- The inner frame of a tilting camera head, 0.24 kg.
- Datum: middle of the tilt axis; x right, y back, z up. The lens looks to -y.
- Tilt pin: 3.98 mm, along x, with a flat on top at z = 1.6. It must turn with the frame.
- Fork cheeks at x = ±17; a fixed gear fills x = 12 to 17.
- Motor: shaft at y = 23.8, held within 0.13 mm; round boss 9 mm; mounting face x = 7.5; screws at y = 31.8, z = ±17.5. It gives 0.09 N m at the gear.
- Camera plate against y = -24: M2 screws at x = -6, z = ±10, leads at x = -4. Two 2.2 mm screws at x = ±26.5 come from the front.
- Sensor under z = 19 at x = -19.
- Housing bore 62 mm, open below z = -15.
- 300 a year.

Screws, pin and motor come from three directions. A mould would need several slides for 300 pieces a year, so I print the cradle in PA12 powder, which needs no tool.

A 3 mm disc, 61.5 mm across and cut off at z = -15, backs the camera plate. A 3 mm wall runs back from it to the motor. The hub round the pin is 11 mm thick and ends 0.3 mm short of cheek and gear, so it turns free of both.

Printed holes are too rough to set a gear mesh. The pin's hole, 4 mm, and the motor's seat, 9.03 mm, are therefore reamed together in one jig, and the motor's own boss centres it. The program draws them at 3.5 and 8.5 mm for the print. Printed at their finished size, they could come out up to 0.3 mm too wide, and the reamer would cut nothing; from the smaller holes it still takes at least 0.2 mm. The tooth force is only 0.09 / 0.0179 = 5 N.

A boss on the hub takes an M3 insert; its set screw presses on the pin's flat. Posts 9 mm long take the front screws, and a small shelf carries the sensor.

CAD program (FreeCAD, mm):

```python
"""Head cradle."""

import math
import FreeCAD as App
import Part
from FreeCAD import Vector

CLEAR = {2: 2.4, 2.5: 2.9, 3: 3.4, 4: 4.5, 5: 5.5, 6: 6.6, 8: 9}  # clearance holes
PILOT = {2.2: 1.7, 2.9: 2.3}  # for thread-forming screws
SHELL = 2
MODULE = 0.7
PINION_Z = 17
WHEEL_Z = 51
GEAR_W = 5
GEAR_CENTRES = MODULE * (PINION_Z + WHEEL_Z) / 2
CAN_OFFSET = 8
CAN_EARS = 17.5
CAN_SEAT = 8.5  # as printed; reamed to 9.03 for the motor's boss
PAN_EARS = [(GEAR_CENTRES + CAN_OFFSET, s * CAN_EARS) for s in (-1, 1)]
CHEEK_X = 17
HEAD_D = 66
HEAD_IN = HEAD_D / 2 - SHELL
TILT_SCREW_BOSS = 8
TILT_MOTOR_X = 7.5
DISC_Y = -24
HEAD_POST_X = 26.5
ZOOM_W, ZOOM_HOLES, ZOOM_LEADS = 30, [(-6, -10), (-6, 10)], (-4, 0)
RIGHT = Vector(1, 0, 0)
BACK = Vector(0, 1, 0)


def span(xs, ys, zs):
    """A block between two values on each axis."""
    return Part.makeBox(*(abs(b - a) for a, b in (xs, ys, zs)), Vector(min(xs), min(ys), min(zs)))


def head_disc():
    """The cradle's disc, with the holes for the camera plate's M2 screws and for the leads."""
    r = HEAD_IN - 0.25
    x, z = math.sqrt(r**2 - (ZOOM_W / 2) ** 2), -ZOOM_W / 2
    left, right = Vector(-x, DISC_Y, z), Vector(x, DISC_Y, z)
    arc = Part.Arc(left, Vector(0, DISC_Y, r), right).toShape()
    flat = Part.makeLine(right, left)
    disc = Part.Face(Part.Wire([arc, flat])).extrude(BACK * 3)
    for d, holes in ((CLEAR[2], ZOOM_HOLES), (9, [ZOOM_LEADS])):
        for x, z in holes:
            disc = disc.cut(Part.makeCylinder(d / 2, 5, Vector(x, DISC_Y - 1, z), BACK))
    return disc


def motor_wall():
    """The wall that carries the tilt motor, with its corners rounded."""
    corners = [(DISC_Y, -8), (12, -8), (ear_y - 5, -22), (ear_y + 5, -22),
               (ear_y + 5, 22), (ear_y - 5, 22), (12, 8), (DISC_Y, 8)]
    points = [Vector(TILT_MOTOR_X, y, z) for y, z in corners]
    wall = Part.Face(Part.makePolygon(points + points[:1])).extrude(RIGHT * 3)
    for radius, low, high in ((6, 11, 13), (4, ear_y - 6, ear_y + 6)):
        edges = [e for e in wall.Edges
                 if abs(e.CenterOfMass.x - TILT_MOTOR_X - 1.5) < 1e-4 and low < e.CenterOfMass.y < high]
        wall = wall.makeFillet(radius, edges)
    return wall


ear_y = PAN_EARS[0][0]
solids = [head_disc(), motor_wall()]
holes = []

solids.append(span((0.3 - CHEEK_X, 2.8 - CHEEK_X), (DISC_Y, 0), (-5, 5)))
solids.append(span((-22, -14), (DISC_Y, 2.5), (19, 21)))  # carries the home sensor
solids.append(Part.makeCylinder(TILT_SCREW_BOSS / 2, TILT_SCREW_BOSS))

solids.append(Part.makeCylinder(5.5, 2 * CHEEK_X - GEAR_W - 0.6, Vector(0.3 - CHEEK_X, 0, 0), RIGHT))
# as printed; reamed to 4 for the pin, in one jig with the motor's seat
holes.append(Part.makeCylinder(3.5 / 2, 2 * CHEEK_X, Vector(-CHEEK_X, 0, 0), RIGHT))

# M3 insert of the set screw
holes.append(Part.makeCylinder(3.2 / 2, TILT_SCREW_BOSS))
holes.append(Part.makeCylinder(4 / 2, 4 + 1, Vector(0, 0, TILT_SCREW_BOSS - 4)))

for y, z in PAN_EARS:
    solids.append(Part.makeCylinder(3.2, 7, Vector(TILT_MOTOR_X, y, z), RIGHT))
    holes.append(Part.makeCylinder(PILOT[2.9] / 2, 9, Vector(TILT_MOTOR_X - 1, y, z), RIGHT))

holes.append(Part.makeCylinder(CAN_SEAT / 2, 5, Vector(TILT_MOTOR_X - 1, GEAR_CENTRES, 0), RIGHT))

for s in (-1, 1):
    solids.append(Part.makeCylinder(2.8, 9, Vector(s * HEAD_POST_X, DISC_Y, 0), BACK))
    holes.append(Part.makeCylinder(PILOT[2.2] / 2, 11, Vector(s * HEAD_POST_X, DISC_Y - 1, 0), BACK))

cradle = solids[0].multiFuse(solids[1:]).removeSplitter()
for hole in holes:
    cradle = cradle.cut(hole)

result = cradle.removeSplitter()
Part.show(result)
```
